- Sole for the leg of a camera drone that lands on tarmac, gravel and grass.
- Heights are from the ground. The leg ends in a toe 15 mm long and 9 mm wide, whose flat underside stands at 2.5 mm and whose top is at 6 mm. Above it the leg narrows to 7 mm in length.
- A hard landing puts 65 N on one foot, straight down. The foot must not come off when the drone slides sideways.
- Replaced in the workshop when worn.
- 1,200 a year.

A landing foot should grip, cushion and wear, which calls for rubber. I use chloroprene, pressed from a weighed charge in a simple two-part mould that opens at the foot's top face.

The foot is an oblong 26 x 15 mm and 7 mm high. Its pocket, 15 x 9 mm, takes the toe, and the rim stands 1 mm above the toe's top. The walls are 3 mm thick at the sides and 5.5 mm at the ends. The pocket is straight, so it draws, and glue holds the toe in it.

Under the toe lie 2.5 mm of rubber. The lower edge is rounded by the same 2.5 mm, so it rides over gravel. That leaves a flat sole of about 188 mm², which 65 N loads with 0.35 MPa.

CAD program (CadQuery, mm):

```python
"""Foot."""

import cadquery as cq

ANKLE_DEPTH = 9
FOOT_L, FOOT_W, FOOT_H, SOLE_T = 26, 15, 7, 2.5
TOE_L = 15

result = (
    cq.Workplane("XY")
    .slot2D(FOOT_L, FOOT_W)
    .extrude(FOOT_H)
    .faces("<Z")
    .edges()
    .fillet(SOLE_T)
    .faces(">Z")
    .workplane(origin=(0, 0, FOOT_H))
    .rect(TOE_L, ANKLE_DEPTH)
    .cutBlind(SOLE_T - FOOT_H)
)
```
